Under a driverless stacker's steering gear, this housing joins the drive wheel's gear case to that gear and keeps a spur pair in grease. Measure from the steering axis and the case's top face, z up. The case face spans x 41 to 112, y ±68, with M10 threads at x 54 and 100, y ±38, and 8 mm dowel holes at x 77, y ±52. The steering gear's underside lies at z 44, with six 11 mm holes on radius 135 from 30° and seats for 8 mm dowels at 60° and 240°, one of them a slot. A 33 mm pinion on the axis spans z 20 to 42. A 123 mm wheel at x 75 spans z 21 to 41, and its 36 mm hub runs down to z 0. There it stands on a sealed 52 mm bearing, flush with the case face, whose outer ring the housing must hold down. A neighbouring pinion comes within 151 of the axis from z 43 up; below that, its washer and screw come within 167. The housing passes on 11 kN of wheel load, 0.9 kN m from traction and up to 0.69 kN m from steering. We need 300 a year.

The part is a thick spacer with a grease room in it. We turn a disc of 6061-T6 to 296, then mill it from both faces. At this size it weighs about 6.6 kg, where steel would weigh 19, and a plain disc needs no casting pattern.

The room is 26 deep, with a radius of 65 round the wheel, which leaves 3.5 at the tooth tips. The wheel runs only 3 above the floor, so the four case screws are sunk 10 into it, with 8 of metal under their heads. A hole of 44 lets the hub through and leaves a lip of 4 over the bearing's outer ring.

On the case side one dowel has a round seat and the other a slot that points at it. The aluminium can then grow with heat without binding. A second pocket, opposite the wheel, saves weight. Two through holes of 9 hold the disc down while either face is milled. Tapped M6 holes in the rim take a grease nipple and a vent.

CAD program (CadQuery, mm):

```python
"""Gear pan. Holds the spur stage in 75 g of NLGI 00 gear grease, which half fills it; both its faces take flange sealant. z = 0 is its top"""

import math
import cadquery as cq

CASE_TOP = 236
SPUR_MODULE = 1.5
SPUR_TEETH = (20, 80)
SPUR_X = SPUR_MODULE * sum(SPUR_TEETH) / 2
STEER_Z = (280, 302)
PAN_D, PAN_FLOOR, PAN_BOLT_R, PAN_NIPPLE_Z = 296, 254, 135, 266
PAN_VENT_TURN, PAN_VENT_Z = -15, 272  # a relief valve above the grease
CASE_BOLTS = [(x, y) for x in (54, 100) for y in (-38, 38)]
DOWEL_D = 8
DOWEL_DEPTH = 14
DOWEL_SLOT = (DOWEL_D + 2, DOWEL_D + 0.04)  # the second dowel of a pair enters a slot that points at the first, so their distance is free
CASE_DOWELS = [(77, -52), (77, 52)]
PAN_DOWEL_TURN = 60
PAN_FIXTURE_HOLES = [(0, -95), (0, 95)]  # the pan is screwed down by these while either face is milled
CLEARANCE = {3: 3.4, 4: 4.5, 5: 5.5, 6: 6.6, 8: 9, 10: 11, 12: 13.5, 16: 17.5}
PITCH = {3: 0.5, 4: 0.7, 5: 0.8, 6: 1, 8: 1.25, 10: 1.5, 12: 1.75, 16: 2, 20: 2.5}


def sin(degrees):
    return math.sin(math.radians(degrees))


def cos(degrees):
    return math.cos(math.radians(degrees))


def circle_of(radius, count, start=0):
    """Points of a bolt circle."""
    return [(radius * cos(start + 360 * k / count), radius * sin(start + 360 * k / count)) for k in range(count)]


def blind_thread(part, points, d, depth):
    """Blind tapped holes, with their drill three pitches deeper."""
    part = part.pushPoints(points).hole(d, depth)
    return part.pushPoints(points).hole(d - PITCH[d], depth + 3 * PITCH[d])


PAN_DOWELS = circle_of(PAN_BOLT_R, 2, PAN_DOWEL_TURN)


def dowel_seats(dowels, z):
    """A round seat for the first dowel of a pair, and a slot for the second."""
    (x0, y0), (x1, y1) = dowels
    angle = math.degrees(math.atan2(y1 - y0, x1 - x0))
    return (
        cq.Workplane("XY", origin=(0, 0, z))
        .pushPoints([(x0, y0)])
        .circle(DOWEL_D / 2)
        .extrude(DOWEL_DEPTH)
        .pushPoints([(x1, y1)])
        .slot2D(*DOWEL_SLOT, angle)
        .extrude(DOWEL_DEPTH)
    )


def side_hole(z, turn=0):
    """A radial hole in the rim."""
    return (
        cq.Workplane("YZ", origin=(PAN_D / 2, 0, z - STEER_Z[0]))
        .circle(6 / 2)
        .extrude(-20)
        .rotate((0, 0, 0), (0, 0, 1), turn)
    )


height, depth = STEER_Z[0] - CASE_TOP, STEER_Z[0] - PAN_FLOOR

room = (
    cq.Workplane("XY")
    .pushPoints([(SPUR_X, 0)])
    .circle(65)
    .extrude(-depth)
    .union(cq.Workplane("XY").circle(24).extrude(-depth))
    .edges("|Z")
    .filter(lambda e: abs(e.Center().y) > 1)
    .fillet(12)
)
# lightens it
pocket = cq.Workplane("XY").pushPoints([(-78, 0)]).rect(60, 110).extrude(-depth).edges("|Z").fillet(25)

pan = (
    cq.Workplane("XY")
    .circle(PAN_D / 2)
    .extrude(-height)
    .cut(room)
    .cut(pocket)
    .pushPoints([(SPUR_X, 0)])
    .hole(2 * 22)
    .pushPoints(CASE_BOLTS)
    .cboreHole(CLEARANCE[10], 2 * 9, depth + 10)
    .cut(dowel_seats(CASE_DOWELS, -height))
)
pan = blind_thread(pan, circle_of(PAN_BOLT_R, 6, 30), 10, 22)
pan = (
    pan.pushPoints(PAN_DOWELS)
    .hole(DOWEL_D, DOWEL_DEPTH)
    .pushPoints(PAN_FIXTURE_HOLES)
    .hole(CLEARANCE[8])
    .cut(side_hole(PAN_NIPPLE_Z))
    .cut(side_hole(PAN_VENT_Z, PAN_VENT_TURN))
)

result = pan
```
